Design the holder for a small cooling fan that blows out through the side of a robot's body.

The fan is 60 by 60 by 15 mm, with a 57 mm air opening and four holes on a 50 mm square. With its guard it weighs under 50 g. M3 screws come through guard and fan from outside, where nobody can reach a loose nut behind.

Take x = 0 at the fan's rear face, outward positive, y = 0 at its centre, and z = 0 at the base plate's top. The fan's centre is at z = 44. The base has two M4 threads, at x = 9, y = -8 and 18. The guard's outer face is at x = 18, and nothing may stand further out. Screws into the base go in before the fan. Volume: 200 a year, in a dry electrical compartment.

An L of 2 mm 5052 sheet, laser-cut and bent once, is enough for 50 g. The upright stands behind the fan, 62 mm wide, and reaches 1 mm above it. It has the same 57 mm opening as the fan, so it takes nothing from the air's path.

Four 4.2 mm holes on the 50 mm square take self-clinching M3 nuts, which stay in place while the screws come from outside.

The foot turns outward under the fan and ends at x = 16, inside the guard's face. The fan's lower edge is at z = 14 and the foot's top at z = 2, so a 4 mm high M4 head leaves 8 mm free. The two foot holes are 4.5 mm, which gives the bracket some play to line up with the opening in the body.

CAD program (CadQuery, mm):

```python
"""Fan bracket. Here the fan's rear face is at x = 92.5 and the base plate's top at z = 12; the brief has both at 0."""

import cadquery as cq

BASE_T = 12
FAN_Z = 56
GUARD_FACE = 110.5
FAN_S, FAN_T, FAN_PITCH, FAN_BORE, GUARD_T = 60, 15, 50, 57, 3
SHEET_T = 2
THREAD = {2: (0.4, 1.6, 2.4, 3.8, 1.5), 2.5: (0.45, 2.05, 2.9, 4.5, 2), 3: (0.5, 2.5, 3.4, 5.5, 2.5), 4: (0.7, 3.3, 4.5, 7, 3),
          5: (0.8, 4.2, 5.5, 8.5, 4), 6: (1, 5, 6.6, 10, 5), 8: (1.25, 6.8, 9, 13, 6)}
CLINCH_HOLE = 4.2


def folded(corners, t):
    """The side view of a bent sheet: its middle line turns square at the corners, with an inside radius of t."""
    (x, top), (_, z), (end, _) = corners
    h = t / 2
    return (
        cq.Workplane("XZ")
        .moveTo(x - h, top)
        .lineTo(x - h, z - h + 2 * t)
        .tangentArcPoint((x - h + 2 * t, z - h), relative=False)
        .lineTo(end, z - h)
        .lineTo(end, z + h)
        .lineTo(x + h + t, z + h)
        .tangentArcPoint((x + h, z + h + t), relative=False)
        .lineTo(x + h, top)
        .close()
    )


FAN_BACK = GUARD_FACE - GUARD_T - FAN_T
FAN_FEET = [(FAN_BACK + 9, y) for y in (-8, 18)]


def fan_bracket_side():
    return [(FAN_BACK - SHEET_T / 2, FAN_Z + FAN_S / 2 + 1), (FAN_BACK - SHEET_T / 2, BASE_T + SHEET_T / 2), (GUARD_FACE - 2, BASE_T + SHEET_T / 2)]


bracket = (
    folded(fan_bracket_side(), SHEET_T)
    .extrude(FAN_S / 2 + 1, both=True)
    .copyWorkplane(cq.Workplane("YZ", origin=(FAN_BACK, 0, FAN_Z)))
    .pushPoints([(0, 0)])
    .hole(FAN_BORE, SHEET_T)
    .rarray(FAN_PITCH, FAN_PITCH, 2, 2)
    .hole(CLINCH_HOLE, SHEET_T)
    .copyWorkplane(cq.Workplane("XY", origin=(0, 0, BASE_T + SHEET_T)))
    .pushPoints(FAN_FEET)
    .hole(THREAD[4][2], SHEET_T)
)

result = bracket
```
